In each drive of a toy quadcopter a shaft joins a gear below to a propeller above, at 5,500 rpm, 5.6 mN m and 0.55 N of upward thrust, in humid air and without care; 400,000 are needed a year. Heights are from the lower bearing's bottom face: two bushes of 2.0 mm bore fill 0 to 2.5 and 20.4 to 22.9 mm, and a plastic gear hub of 2.04 mm bore fills -4.8 to -0.15 mm and must neither turn on the shaft nor slip down off it. The propeller's 2.0 mm bore ends at 29.5 mm, has a flat 0.74 mm from the axis from 27.1 mm up, and is crossed at 27.9 mm, square to that flat, by a 1.2 mm screw; a fixed rib lies at -5.95 mm.

Something must stop the gear from below, and only 1.15 mm is free there. A head 3.2 mm across and 0.9 mm high does it and leaves 0.25 mm above the rib. Turning it from 3.2 mm bar would waste more than half the metal; at 400,000 a year I head it from stainless wire instead.

The gear's seat is knurled at 2.1 mm, 0.06 mm more than the 2.04 mm bore, so it bites. Above it the journal is ground to 1.96 mm, so it runs with 0.04 mm of play in the bushes.

The shaft is 35.1 mm long. A 1.3 mm hole takes the propeller's screw 1.5 mm below the tip, and a flat 0.7 mm from the axis turns the propeller into line with it. The hole leaves 0.33 mm of steel on each side. That is the weakest section, so it sits near the tip, inside the hub. Torque stresses the full journal to only about 4 MPa.

The model, in CadQuery:

```python
"""Rotor shaft, head down. The lower bearing's bottom face, the zero of the brief's heights, lies at z = 29.6 here."""

import cadquery as cq

TOWER_FOOT = 30.1
BUSH_FLANGE_T = 0.5
END_FLOAT = 0.3
JOURNAL_D, SEAT_D, SHAFT_HEAD_D, SHAFT_FOOT, SHAFT_TOP, PIN_Z = 1.96, 2.1, 3.2, 24.8, 59, 57.5
SHAFT_HEAD_H = 0.9
FLAT_Y = 0.7
FLAT_Z = 56.2
GEAR_HUB_TOP = TOWER_FOOT - BUSH_FLANGE_T - END_FLOAT / 2
PIN_D = 1.2


def turned(*profile):
    """The profile (r, z) revolved about z."""
    return cq.Workplane("XZ").polyline(profile).close().revolve(360, (0, 0, 0), (0, 1, 0))


def shaft_profile(journal_d=JOURNAL_D):
    head, seat, journal = SHAFT_HEAD_D / 2, SEAT_D / 2, journal_d / 2
    return [(0, SHAFT_FOOT - SHAFT_HEAD_H), (head - 0.25, SHAFT_FOOT - SHAFT_HEAD_H), (head, SHAFT_FOOT - 0.65), (head, SHAFT_FOOT), (seat + 0.15, SHAFT_FOOT), (seat, SHAFT_FOOT + 0.15), (seat, GEAR_HUB_TOP - 0.6),
            (journal, GEAR_HUB_TOP - 0.3), (journal, SHAFT_TOP - 0.3), (journal - 0.3, SHAFT_TOP), (0, SHAFT_TOP)]


shaft = turned(*shaft_profile())  # the gear's seat is knurled

# near the tip, where the hub hardly bends the shaft
cross_hole = cq.Workplane("XZ", origin=(0, 0, PIN_Z)).circle((PIN_D + 0.1) / 2).extrude(2, both=True)
shaft = shaft.cut(cross_hole)

# the flat clocks the propeller to the cross hole
flat = cq.Workplane("XY", origin=(0, FLAT_Y, FLAT_Z)).box(3, 1, 4, centered=(True, False, False))
shaft = shaft.cut(flat)

result = shaft
```
